Left side sheet of a stove's jacket. Datum: its front lower corner; y back, z up. The same blank, folded the other way, must serve the right side.

- A base rim, 3 mm thick and 27 high, lies against its inside, with M5 screws at y 41 and 87, z 18.
- The top sheet rests at z 574, with 4.2 mm tapping screws at y 75 and 455. The back sheet lies at y 493, with screws at z 150 and 450. All are 10 mm in from the outer face.
- Trim straps, 24 × 5 mm, cross the front edge at z 210 and 408.
- A levelling nut, 11 mm wide at the sheet, sits at y 410, up to z 18.
- Bolts at y 42 to 66 must be reachable: z 285 to 333 here, z 121 to 497 on the right. A 94 × 440 mm cover has screws at y 54, z 99 and 519.
- An optional outside-air duct, 150 × 50 mm, ends behind y 273, z 52. Its adapter screws are on 157 × 45 mm centres.

Warm, unloaded; 2,000 a year.

This sheet carries no load, so 1 mm DC01 is enough, laser cut, folded on the press brake and painted. Flanges 20 mm wide at the top and back stiffen it and put the tapping screws on their centre line, in 3.2 mm pilot holes.

One access opening, 56 × 400 mm, runs from z 109 to 509. The bolts on this side need far less, but this height also reaches the right side's bolts, so one blank serves both.

The outside-air opening is a knock-out of 140 × 48 mm, held by four bridges 1.5 mm wide. It stays closed in houses without a duct and breaks out by hand tool in the others. Four pilot holes round it take the adapter.

Notches in the front edge, 28 mm high and 6.5 deep, clear the straps. One in the lower edge, 16 mm wide and 19 high, clears the levelling nut. Base screw holes are 6 mm, for play. There are no pilot holes along the bottom: no part needs them, and up to z 27 the 3 mm base rim lies right behind the sheet and would stop a tapping screw.

CAD program (FreeCAD, mm):

```python
"""Left jacket. y and z count from its front lower corner; x = 0 is the middle of the stove, so its outer face lies at x = -342."""

import math

import FreeCAD as App
import Part
from FreeCAD import Vector

SKIN = 1
LIGHT = 1.5
CLEAR = {4: 4.5, 5: 5.5, 6: 6.6}
TAPPING_PILOT = 3.2
JACKET_X, JACKET_Y, JACKET_Z, FLANGE = 342, 494, 575, 20
TOP_SCREWS = [(s * (JACKET_X - FLANGE / 2), y) for s in (-1, 1) for y in (75, 455)]
KNOCKOUT, KNOCKOUT_AT, ADAPTER_HOLES = (140, 48), (273, 52), (157, 45)
NUT_Y = 410
NUT_Z = 8
NUT_AF = 19
BACK_SCREWS = [(s * (JACKET_X - FLANGE / 2), z) for s in (-1, 1) for z in (150, 450)]
ACCESS, ACCESS_AT, ACCESS_LAP = (56, 400), (54, 309), (19, 20)  # opening to the hinge and catch bolts
ACCESS_SCREWS = [(0, s * (ACCESS[1] + ACCESS_LAP[1]) / 2) for s in (-1, 1)]
BASE_SCREW_Z = 18
BASE_SIDE_SCREWS = (41, 87)
STRAP_T = 5
STRAP_W = 24
SIDE_SCREW_X = 312
STRAPS = {"Top": [(s * 222, 564, 90) for s in (-1, 1)], "Bottom": [(s * 235, 33, 90) for s in (-1, 1)],
          "Left": [(-SIDE_SCREW_X, z, 180) for z in (210, 408)], "Right": [(SIDE_SCREW_X, z, 0) for z in (210, 408)]}

X, Y, Z = Vector(1, 0, 0), Vector(0, 1, 0), Vector(0, 0, 1)


def bent(up, t, x, height):
    """Section of a sheet of thickness t: a wall at x, bent into a flange at the given height."""
    def point(u, v):
        return X * u + up * v

    def bend(r):
        d = r * math.sqrt(0.5)
        return point(x + 2 * t - d, height - 2 * t + d)

    outer = [point(x, 0), point(x, height - 2 * t)]
    flange = [
        point(x + 2 * t, height),
        point(x + FLANGE, height),
        point(x + FLANGE, height - t),
        point(x + 2 * t, height - t),
    ]
    inner = [point(x + t, height - 2 * t), point(x + t, 0)]
    edges = [
        Part.LineSegment(outer[0], outer[1]).toShape(),
        Part.Arc(outer[1], bend(2 * t), flange[0]).toShape(),
        Part.LineSegment(flange[0], flange[1]).toShape(),
        Part.LineSegment(flange[1], flange[2]).toShape(),
        Part.LineSegment(flange[2], flange[3]).toShape(),
        Part.Arc(flange[3], bend(t), inner[0]).toShape(),
        Part.LineSegment(inner[0], inner[1]).toShape(),
        Part.LineSegment(inner[1], outer[0]).toShape(),
    ]
    return Part.Face(Part.Wire(edges))


def holes(points, axis, d, depth=10):
    return [Part.makeCylinder(d / 2, 2 * depth, p - axis * depth, axis) for p in points]


def block(start, thickness, at, size):
    corner = Vector(start, at[0] - size[0] / 2, at[1] - size[1] / 2)
    return Part.makeBox(thickness, size[0], size[1], corner)


def opening(at, size, r=2, depth=10):
    box = block(x - depth, 2 * depth, at, size)
    corners = [e for e in box.Edges if abs(e.tangentAt(e.FirstParameter).x) > 0.9]
    return box.makeFillet(r, corners)


x, y, z = -JACKET_X, JACKET_Y - SKIN, JACKET_Z - SKIN

panel = bent(Z, SKIN, x, z).extrude(Y * (y - 2 * SKIN))
panel = panel.fuse(bent(Y, SKIN, x, y).extrude(Z * (z - 2 * SKIN))).removeSplitter()

# outside air knock-out, on four bridges
ky, kz = KNOCKOUT_AT
bridges = [block(x, SKIN, (ky + s * KNOCKOUT[0] / 3, kz), (LIGHT, 2 * KNOCKOUT[1])) for s in (-1, 1)]
slots = block(x, SKIN, KNOCKOUT_AT, (KNOCKOUT[0] + LIGHT, KNOCKOUT[1] + LIGHT))
slots = slots.cut(block(x, SKIN, KNOCKOUT_AT, (KNOCKOUT[0] - LIGHT, KNOCKOUT[1] - LIGHT)))
for bridge in bridges:
    slots = slots.cut(bridge)
panel = panel.cut(slots)

adapter = [Vector(x, ky + i * ADAPTER_HOLES[0] / 2, kz + j * ADAPTER_HOLES[1] / 2) for i in (-1, 1) for j in (-1, 1)]
cutters = holes(adapter, X, TAPPING_PILOT)
cutters += holes([Vector(x, ACCESS_AT[0] + a, ACCESS_AT[1] + b) for a, b in ACCESS_SCREWS], X, TAPPING_PILOT)
cutters += holes([Vector(x, a, BASE_SCREW_Z) for a in BASE_SIDE_SCREWS], X, CLEAR[5] + 0.5)
cutters += holes([Vector(a, b, z) for a, b in TOP_SCREWS[:2]], Z, TAPPING_PILOT)
cutters += holes([Vector(a, y, b) for a, b in BACK_SCREWS[:2]], Y, TAPPING_PILOT)
cutters.append(opening(ACCESS_AT, ACCESS, 5))
for _, strap_z, _ in STRAPS["Left"]:
    cutters.append(opening((0, strap_z), (2 * STRAP_T + 3, STRAP_W + 4), 1))
cutters.append(opening((NUT_Y, 0), (NUT_AF - 3, 2 * NUT_Z + 22), 1))
for cutter in cutters:
    panel = panel.cut(cutter)

result = panel.removeSplitter()
Part.show(result)
```
